On top of a servo motor, a small box must join the power receptacle to the motor and cover the connections between them. Its datum is the receptacle's axis at the box's foot; x points to the motor's rear, z up. The motor's flat top, 46.4 wide and ending at x 23, lies at z -0.8 under a gasket, with four M3 threads on a 29.4 square whose bare spot faces, 6 across, are at z -1.0.

Inside stand an earth screw at x -19, 7 across and up to z 5, and a plug at x 12, 14 wide and up to z 6.2. Six leads need room to lie coiled above these, at a radius of up to 14. The receptacle has a 38.1 square flange with holes on the same 29.4 square, and a 28.5 barrel whose pins reach 10 below the flange. It needs a gasket of its own, 0.8 when squeezed. IP65; box and receptacle must be earthed through to the motor. 12,000 a year.

Plug, coiled leads and solder pins stack up to a box 28 high. The pins then end at about z 19, above the leads. I die-cast it in A380 with walls of 2.5 to 3 mm and 2° on the flanks, parted at the foot.

Both hole patterns are the same, so four long screws can pass through receptacle and box into the motor. They run in pillars cast into the walls, which keep them out of the wiring space and off the leads. The holes are cored with draft and drilled through to 3.4. Each screw needs a bonded seal under its head, as its hole would otherwise lead water past both gaskets.

Each pillar ends in a stop 5.6 across, 1.0 high below and 0.8 above. Left bare, the stops carry earth from the motor to the receptacle and set the gaskets' squeeze.

The front steps down and reaches to x -30 at the foot, so the earth screw is under cover without making the whole box longer. The roof has a 30 mm hole for the barrel. A straight hole would drag on its core, which leaves through the foot, so it widens downward at 2°, from 30 on top to 30.2 at the roof's underside.

The model, in FreeCAD:

```python
"""Terminal box."""

import math

import FreeCAD as App
import Part
from FreeCAD import Vector

DRAFT = 1
CORE_DRAFT = 3
CLEARANCE = {3: 3.4, 4: 4.5, 5: 5.5}
SPOT_DEPTH = 0.2
GASKET_SET = 0.8
BOX_WIDTH = 44
BOX_HEIGHT = 28
BOX_WALL = 3
BOX_DRAFT = 2
BOX_SIDE = [(22.5, 0), (21.5, BOX_HEIGHT), (-22, BOX_HEIGHT), (-25, 13), (-28.5, 10.5), (-30, 0)]
BOX_ROOM = [(19.5, 0), (18.5, BOX_HEIGHT - BOX_WALL), (-19.5, BOX_HEIGHT - BOX_WALL), (-22.5, 11), (-26, 8.5), (-27, 0)]
BOX_PILLAR_R = 4.5
STOP_D = 5.6
MS_HOLES = 29.4
MS_CUTOUT = 30


def quarters(x, y):
    """A point and its three quarter turns."""
    return [(x, y), (-y, x), (-x, -y), (y, -x)]


MS_SCREWS = quarters(MS_HOLES / 2, MS_HOLES / 2)


def half_section(points):
    """A face in the XZ plane, from the (x, z) points of its outline."""
    corners = [Vector(x, 0, z) for x, z in points]
    return Part.Face(Part.makePolygon(corners + corners[:1]))


def drafted_discs(d, start, end, angle, places=((0, 0),)):
    """Discs extruded along Z from start to end, their walls leaning in by the draft angle."""
    length = abs(end - start)
    end_r = d / 2 - length * math.tan(math.radians(angle))
    return [Part.makeCone(d / 2, end_r, length, Vector(x, y, start), Vector(0, 0, end - start)) for x, y in places]


def box_body(side, width):
    """The terminal box's stepped side view, between two drafted flanks."""
    height = side[1][1]
    body = half_section(side).translated(Vector(0, -width, 0)).extrude(Vector(0, 2 * width, 0))
    top = width / 2 - (height + 1) * math.tan(math.radians(BOX_DRAFT))
    flanks = Part.Face(Part.makePolygon([
        Vector(-width, -width / 2, 0),
        Vector(-width, width / 2, 0),
        Vector(-width, top, height + 1),
        Vector(-width, -top, height + 1),
        Vector(-width, -width / 2, 0),
    ])).extrude(Vector(2 * width, 0, 0))
    body = body.common(flanks)
    return body.makeFillet(1.2, [e for e in body.Edges if e.CenterOfMass.z > 1])


def box_room():
    """The hollow of the terminal box, between the four pillars that its screws pass through."""
    origin, up = Vector(0, 0, 0), Vector(0, 0, 1)
    foot_r = BOX_PILLAR_R
    top_r = foot_r + BOX_HEIGHT * math.tan(math.radians(BOX_DRAFT))
    outward = Vector(0, BOX_WIDTH, 0)

    # a pillar that fills its corner of the box, around its screw at the origin
    nose = Part.makeCone(foot_r, top_r, BOX_HEIGHT, origin, up, 90).rotated(origin, up, 180)
    block = half_section([(-foot_r, 0), (BOX_WIDTH, 0), (BOX_WIDTH, BOX_HEIGHT), (-top_r, BOX_HEIGHT)]).extrude(outward)
    corner = nose.fuse([block, block.mirror(origin, Vector(1, -1, 0))]).removeSplitter()

    # a pillar that stands out from the flank only
    nose = Part.makeCone(foot_r, top_r, BOX_HEIGHT, origin, up, 180).rotated(origin, up, 180)
    block = half_section([(-foot_r, 0), (foot_r, 0), (top_r, BOX_HEIGHT), (-top_r, BOX_HEIGHT)]).extrude(outward)
    rib = nose.fuse(block).removeSplitter()

    pillars = [
        corner.translated(Vector(MS_HOLES / 2, MS_HOLES / 2, 0)),
        corner.rotated(origin, up, -90).translated(Vector(MS_HOLES / 2, -MS_HOLES / 2, 0)),
        rib.translated(Vector(-MS_HOLES / 2, MS_HOLES / 2, 0)),
        rib.rotated(origin, up, 180).translated(Vector(-MS_HOLES / 2, -MS_HOLES / 2, 0)),
    ]
    room = box_body(BOX_ROOM, BOX_WIDTH - 2 * BOX_WALL + 1)
    for pillar in pillars:
        room = room.cut(pillar)
    return room


def terminal_box_casting():
    """The box as it leaves the die, parted at its foot."""
    casting = box_body(BOX_SIDE, BOX_WIDTH).cut(box_room())
    casting = casting.cut(drafted_discs(MS_CUTOUT, BOX_HEIGHT, BOX_HEIGHT - BOX_WALL, -BOX_DRAFT))  # widens downward, the way its core leaves
    for face, way, height in ((0, -1, GASKET_SET + SPOT_DEPTH), (BOX_HEIGHT, 1, GASKET_SET)):  # stops, and cored leads for the drill
        tip = face + way * height
        casting = casting.fuse(drafted_discs(STOP_D, face, tip, CORE_DRAFT, MS_SCREWS)).removeSplitter()
        casting = casting.cut(drafted_discs(CLEARANCE[3] + 0.2, tip, face - way * 12, 1.5 * DRAFT, MS_SCREWS))
    return casting


holes = [Part.makeCylinder(CLEARANCE[3] / 2, BOX_HEIGHT + 4, Vector(x, y, -2)) for x, y in MS_SCREWS]
box = terminal_box_casting().cut(holes).removeSplitter()

result = box
Part.show(result)
```
